This plate closes the front of a gear actuator and passes 102 N m and a 2,000 N side load between the gear's output ring and the customer's load. It sits on the ring's front face, the datum. The ring is 69.92 mm across, has a toothed opening of 51.5 mm and runs in grease, which a 53×1 O-ring must keep in. In that opening a 38 mm cam spins with its front level with the datum, and its 7 mm screw head, on the axis, reaches 3 mm ahead of the datum. Sixteen M3 load screws pass through on a 62 mm circle from 0°. Four more M3 threads on that circle, from 33.75°, start 8 mm behind the datum and are 6 mm deep; a 2 mm dowel stands out 3 mm at 56.25°. Four 6 mm seats with sunk screw heads open in the ring's front face on the same circle, from 78.75°; the O-ring must stay inside them. Yearly need: 400, for washed-down machines.

Torque crosses this plate by friction under the load's screws, so it needs flat, parallel faces and solid metal round the 62 mm circle. It is turned from aluminium 7075-T6, lip and seat in one chucking and the output face in the other.

The plate is 7 mm thick at the screws. A pocket 51 mm wide and 4 mm deep clears the spinning screw head by 1 mm and leaves a floor of at least 2.5 mm. A lip 2 mm deep, with a 70 mm bore, guides the plate over the ring.

The O-ring's groove lies between pocket and holes, so no screw needs a seal of its own. Four counterbores, 3.2 mm deep, sink the plate's own M3×16 screws below the face; 4.2 mm of each enters the thread. The middle of the output face is sunk 0.3 mm over 45 mm, so the load bears on the outer ring, where the screws clamp.

CAD program (CadQuery, mm):

```python
"""Output plate."""

import math
import cadquery as cq

EDGE = 0.5  # outside edges and lead-ins
BREAK = 0.3  # small edges
DEBURR = 0.2  # the edges of screw seats that a hand meets
CLEAR = {2.5: 2.9, 3: 3.4}
DRILL_POINT = 140
PLATE_SEAT_D = 6.5
M3_SEAT_DEPTH = 3.2
CORD = 1  # all O-rings
FACE_GROOVE_W, FACE_GROOVE_DEPTH = 1.5, 0.75
Z_PLATE = 28.5  # the ring's front face, measured from the actuator's flange; z = 0 in this program
Z_FACE = 35.5  # output face
DOWEL_D, DOWEL_L, DOWEL_SLIP = 2, 6, 0.03  # ISO 2338, m6, tight in one piece and free in the next
OUTPUT_PCD, OUTPUT_HOLES, OUTPUT_HOLE_D, OUTPUT_HOLE_EDGE = 62, 16, 3.5, 0.15  # the load's M3 screws pass through to threads behind the ring
PLATE_SCREWS, PLATE_SCREW_ANGLE = 4, 1.5 * 360 / OUTPUT_HOLES  # midway between two holes
PLATE_DOWEL_ANGLE = PLATE_SCREW_ANGLE + 360 / OUTPUT_HOLES
SPLINE_D = 70
PLATE_ORING = 53
PLATE_D, PLATE_LIP = 73, 2
PLATE_CENTRE_D, PLATE_CENTRE_DEPTH, DIMPLE_D, DIMPLE_DEPTH = 45, 0.3, 2.5, 0.2
PLATE_CENTRE_FLOOR_D = PLATE_CENTRE_D - 2 * PLATE_CENTRE_DEPTH  # the step slopes at 45 degrees
PLATE_POCKET_D, PLATE_POCKET_DEPTH = 51, 4
POCKET_FILLET = 0.5
PLATE_T = Z_FACE - Z_PLATE


def point_length(d):
    return d / 2 / math.tan(math.radians(DRILL_POINT / 2))


def dowel_hole(slip=0):
    """A reamed blind hole for half a dowel, up from the origin; the dowel stands on the floor of the tight one."""
    depth = DOWEL_L / 2 + (EDGE if slip else 0)
    reamed, drilled = (DOWEL_D + slip) / 2, (DOWEL_D - 0.2) / 2
    return (
        cq.Workplane("XZ")
        .polyline([
            (0, 0),
            (reamed, 0),
            (reamed, depth),
            (drilled, depth),
            (drilled, depth + 1),
            (0, depth + 1 + point_length(2 * drilled)),
        ])
        .close()
        .revolve(360, (0, 0), (0, 1))
    )


centre_floor = PLATE_T - PLATE_CENTRE_DEPTH
groove_inner = (PLATE_ORING + CORD - FACE_GROOVE_W) / 2
groove_outer = (PLATE_ORING + CORD + FACE_GROOVE_W) / 2
pocket_r = PLATE_POCKET_D / 2
arc = POCKET_FILLET * math.sqrt(0.5)

# Half section, with the centre recess, its dimple and the O-ring groove
plate = (
    cq.Workplane("XZ")
    .moveTo(0, centre_floor - DIMPLE_DEPTH)
    .lineTo(DIMPLE_D / 2, centre_floor - DIMPLE_DEPTH)
    .lineTo(DIMPLE_D / 2, centre_floor)
    .lineTo(PLATE_CENTRE_FLOOR_D / 2, centre_floor)
    .lineTo(PLATE_CENTRE_D / 2, PLATE_T)
    .lineTo(PLATE_D / 2 - BREAK, PLATE_T)
    .lineTo(PLATE_D / 2, PLATE_T - BREAK)
    .lineTo(PLATE_D / 2, -PLATE_LIP + BREAK)
    .lineTo(PLATE_D / 2 - BREAK, -PLATE_LIP)
    .lineTo(SPLINE_D / 2 + BREAK, -PLATE_LIP)
    .lineTo(SPLINE_D / 2, -PLATE_LIP + BREAK)
    .lineTo(SPLINE_D / 2, 0)
    .lineTo(groove_outer, 0)
    .lineTo(groove_outer, FACE_GROOVE_DEPTH)
    .lineTo(groove_inner, FACE_GROOVE_DEPTH)
    .lineTo(groove_inner, 0)
    .lineTo(pocket_r, 0)
    .lineTo(pocket_r, PLATE_POCKET_DEPTH - POCKET_FILLET)
    .threePointArc(
        (pocket_r - POCKET_FILLET + arc, PLATE_POCKET_DEPTH - POCKET_FILLET + arc),
        (pocket_r - POCKET_FILLET, PLATE_POCKET_DEPTH),
    )
    .lineTo(0, PLATE_POCKET_DEPTH)
    .close()
    .revolve(360, (0, 0), (0, 1))
)

# Load holes
plate = (
    plate.copyWorkplane(cq.Workplane("XY", origin=(0, 0, PLATE_T)))
    .polarArray(OUTPUT_PCD / 2, 0, 360, OUTPUT_HOLES)
    .cskHole(OUTPUT_HOLE_D, OUTPUT_HOLE_D + 2 * OUTPUT_HOLE_EDGE, 90)
)

# Plate screws and their seats
plate = (
    plate.copyWorkplane(cq.Workplane("XY", origin=(0, 0, PLATE_T)))
    .polarArray(OUTPUT_PCD / 2, PLATE_SCREW_ANGLE, 360, PLATE_SCREWS)
    .hole(CLEAR[3])
    .copyWorkplane(cq.Workplane("XY", origin=(0, 0, PLATE_T)))
    .polarArray(OUTPUT_PCD / 2, PLATE_SCREW_ANGLE, 360, PLATE_SCREWS)
    .cskHole(PLATE_SEAT_D, PLATE_SEAT_D + 2 * DEBURR, 90, depth=M3_SEAT_DEPTH)
)

# Dowel hole in the rear face
plate = plate.cut(
    dowel_hole(DOWEL_SLIP)
    .translate((OUTPUT_PCD / 2, 0, 0))
    .rotate((0, 0, 0), (0, 0, 1), PLATE_DOWEL_ANGLE)
)

result = plate
```
